In a two-way push-in terminal block, this conductor links the lower wire clamp with a wire soldered behind the block. Datum: x rearward from the block's back, z up from its underside.
- Clamp: the installer's wire, 0.5 to 1.2 mm², enters at x -64, z 12.4 and slopes down rearward at 25°. A spring presses it down onto this part, whose face should lie 1.6 below the wire's axis.
- Room: a channel 6.5 wide, open along one side, where it is 1.0 high; its draft brings that down to 0.9 at the far side. It begins 2.9 down the slope from the wire's entry and levels out at x -50, z 3.8; then comes a slot of 6.7 x 1.1 from x 0 to 2.2.
- Behind: a wire of 0.5 mm² is soldered on at x 9.5 and hangs down. Another live wire, 1.7 thick, hangs at x 14.5; stay 2 mm clear of it.
- Current: 5 A.
- One a block, 18 a product: 72,000 a year.

At 72,000 a year this should fall finished from a progressive die, so it is a plain strip, pierced, bent once and cut off. Brass conducts, forms and solders well, and tin keeps both ends solderable and the clamp contact clean.

The section is 6.3 x 0.8, which slides sideways into the open channel with 0.2 to spare in width; in height it has 0.2 at the open side and 0.1 at the far one. Its 5 mm² carry 5 A at 1 A/mm², so heating is no concern.

The front 13 mm slope at 25°, parallel to the wire, so that the spring presses the wire on a flat and not on an edge. After a bend of 1 mm inside radius the strip runs straight and level through block and slot. A 1.2 mm eye at x 9.5 takes the stripped wire for soldering. The strip ends 1.8 behind the eye, at x 11.3, which leaves 2.3 mm to the neighbouring wire.

The part in FreeCAD (millimetres):

```python
"""Long terminal strip.

x is the brief's x, y is the brief's z (up), and z runs across the strip from one edge.
"""

import math

import FreeCAD as App
import Part
from FreeCAD import Vector


def polar(radius, angle, about=(0, 0)):
    return (about[0] + radius * math.cos(math.radians(angle)), about[1] + radius * math.sin(math.radians(angle)))


def heading(a, b):
    return math.degrees(math.atan2(b[1] - a[1], b[0] - a[0]))


def swung(point, angle, about=(0, 0)):
    return polar(math.dist(about, point), heading(about, point) + angle, about)


def plus(a, b):
    return (a[0] + b[0], a[1] + b[1])


wire_mouths = ((-64, 12.4), (-38.8, 21.1))
wire_slant = -25
strip_width = 6.3
strip_thickness = 0.8
strip_start = (3, -2)
solder_eye, eyes_x, eye_edge = 1.2, (9.5, 14.5), 1.8  # the upper wire passes 2 behind the lower strip
strip_knees = [plus(mouth, swung((16, strip_start[1]), wire_slant)) for mouth in wire_mouths]


def band(thickness, radius, start, knee, end):
    """The edge view of a strip bent to the left, along its middle line; radius is the inside one."""
    before, after = heading(start, knee), heading(knee, end)
    halfway = (before + after) / 2
    centre = polar((radius + thickness / 2) / math.cos(math.radians((after - before) / 2)), halfway + 90, knee)
    inner, outer = [
        [Vector(*polar(r, way - 90, centre), 0) for way in (before, halfway, after)]
        for r in (radius, radius + thickness)
    ]
    start_left, start_right = [Vector(*polar(thickness / 2, before + side * 90, start), 0) for side in (1, -1)]
    end_left, end_right = [Vector(*polar(thickness / 2, after + side * 90, end), 0) for side in (1, -1)]
    return Part.Face(Part.Wire([
        Part.makeLine(start_right, outer[0]),
        Part.Arc(*outer).toShape(),
        Part.makeLine(outer[2], end_right),
        Part.makeLine(end_right, end_left),
        Part.makeLine(end_left, inner[2]),
        Part.Arc(*reversed(inner)).toShape(),
        Part.makeLine(inner[0], start_left),
        Part.makeLine(start_left, start_right),
    ]))


def strip_path(way, end):
    return (plus(wire_mouths[way], swung(strip_start, wire_slant)), strip_knees[way], (end, strip_knees[way][1]))


way = 0

strip = band(strip_thickness, 1, *strip_path(way, eyes_x[way] + eye_edge)).extrude(Vector(0, 0, strip_width))
eye = Part.makeCylinder(
    solder_eye / 2,
    2 * strip_thickness,
    Vector(eyes_x[way], strip_knees[way][1] - strip_thickness, strip_width / 2),
    Vector(0, 1, 0),
)
strip = strip.cut(eye)

result = strip
Part.show(result)
```
